Four of these hang a drone's camera plate from two 10 mm rails, and each must grip its rail with the same screw that holds the plate. The plate's upper face lies 7.5 mm below the rail's axis; an M2.5 x 12 screw comes up through the 1.5 mm plate, 10.2 mm to the side of that axis, into a lock nut 5 mm across flats and 2.75 mm high that no tool can hold. Together the four carry 450 g at up to 3 g, about 3.3 N each, outdoors and under vibration; production is 40,000 a year.

A slit collar lets one screw do both jobs: as it draws the plate up, it pulls two ears together and closes the ring on the rail.

The ring is 15 mm outside on a 10 mm bore, so its underside just touches the plate 7.5 mm below the axis. The ears are 2.5 mm thick with a 1.2 mm slit between them, and the lower one lies flat on the plate. Plate, ears, slit and nut add up to 10.5 mm, within the 12 mm screw.

The nut sits on the upper ear with 0.2 mm between its flat and the ring. The ring alone doesn't surely keep it from turning: the screw has 0.15 mm of play in its hole, which leaves up to 2.85 mm from the nut's centre to the ring, and a nut at its low limit of 5.45 mm across corners needs only 2.73 mm to spin. So the upper ear has a lip 2 mm high across its end, from 12.8 mm off the rail's axis outward; the nut lies in a 5.3 mm gap between ring and lip, and its corners can't pass.

The clamp is 8 mm wide, which leaves 2.6 mm beside the 2.8 mm screw hole. I mould it in PA6 without glass, as the ring has to flex each time it is tightened. The parting lies in the ring's middle plane; one slide forms seat and screw hole.

The part in build123d (millimetres):

```python
"""Rail clamp. A slit collar. The screw that holds the camera plate draws its two ears together; the lock nut sits on the upper ear, between the ring and a lip that keep it from turning."""

from build123d import *

RAIL_D = 10
LEG_HOLE_D = 2.8
CLAMP_D = 15
CLAMP_W = 8
CLAMP_EAR = 10.2
EAR_T = 2.5
CLAMP_SLIT = 1.2
LIP_X = 12.8  # from the rail's axis to the lip's inner face
LIP_H = 2


def discs(d, places=((0, 0),), z=0, bore=0, plane=Plane.XY):
    with BuildSketch(plane.offset(z)) as sketch:
        with Locations(*places):
            Circle(d / 2)
            if bore:
                Circle(bore / 2, mode=Mode.SUBTRACT)
    return sketch.sketch


r, end = CLAMP_D / 2, -CLAMP_EAR - 4
with BuildPart() as part:
    with BuildSketch(Plane.XZ):
        Circle(r)
        with Locations((end, -r)):
            Rectangle(-end, 2 * EAR_T + CLAMP_SLIT, align=Align.MIN)
            Rectangle(-end - LIP_X, 2 * EAR_T + CLAMP_SLIT + LIP_H, align=Align.MIN)  # the ears' end, with the lip on top
        with Locations((end, EAR_T - r)):
            Rectangle(-end, CLAMP_SLIT, align=Align.MIN, mode=Mode.SUBTRACT)
        Circle(RAIL_D / 2, mode=Mode.SUBTRACT)
    extrude(amount=CLAMP_W / 2, both=True)
    extrude(discs(LEG_HOLE_D, [(-CLAMP_EAR, 0)]), -r, mode=Mode.SUBTRACT)

result = part.part
```
